The sloping service panel of our stacker has an opening behind the tiller arm. Close it from inside against dust and drips, with something soft that gives if it is poked.

With the middle of the opening's lower edge as datum, it is 160 wide, its sides are 56 high, and its top comes to a point 121 up. The panel is 2 mm painted steel, flat for at least 40 mm all round. It lies on a frame, whose edge crosses its back 35 above the point; nothing else stands close behind it. No load beyond an occasional finger. Thirty a year, indoors.

A soft cover with no load can be a plain patch. I cut it from 2 mm rubber sheet and glue it to the back of the panel, so there are no screw heads on the visible side and no holes to seal.

The patch is a rectangle, 200 × 156, although the opening has a pointed top. That gives at least 20 of glued lap at the sides and below, and 15 above the point, which stays 20 clear of the frame. Beside the point the lap is much wider, which costs a little rubber but makes the piece easy to place by eye.

The corners are rounded to 10, because square corners are where a glued sheet starts to peel. At 30 a year, cutting from sheet avoids a mould.

CAD program (CadQuery, mm):

```python
"""Window membrane. The origin lies 322 below the middle of the opening's lower edge, y runs up the panel, and the face at z = 2 is glued to the panel's back."""

import cadquery as cq

SKIN = 2
WINDOW = [(-80, 322), (80, 322), (80, 378), (0, 443), (-80, 378)]  # the opening's corners, behind the tiller arm; the second value runs up the slope


def oblong(u0, u1, v0, v1, t, r):
    return (
        cq.Workplane("XY")
        .center((u0 + u1) / 2, (v0 + v1) / 2)
        .rect(u1 - u0, v1 - v0)
        .extrude(t)
        .edges("|Z")
        .fillet(r)
    )


result = oblong(-100, 100, WINDOW[0][1] - 20, WINDOW[3][1] + 15, SKIN, 10)
```
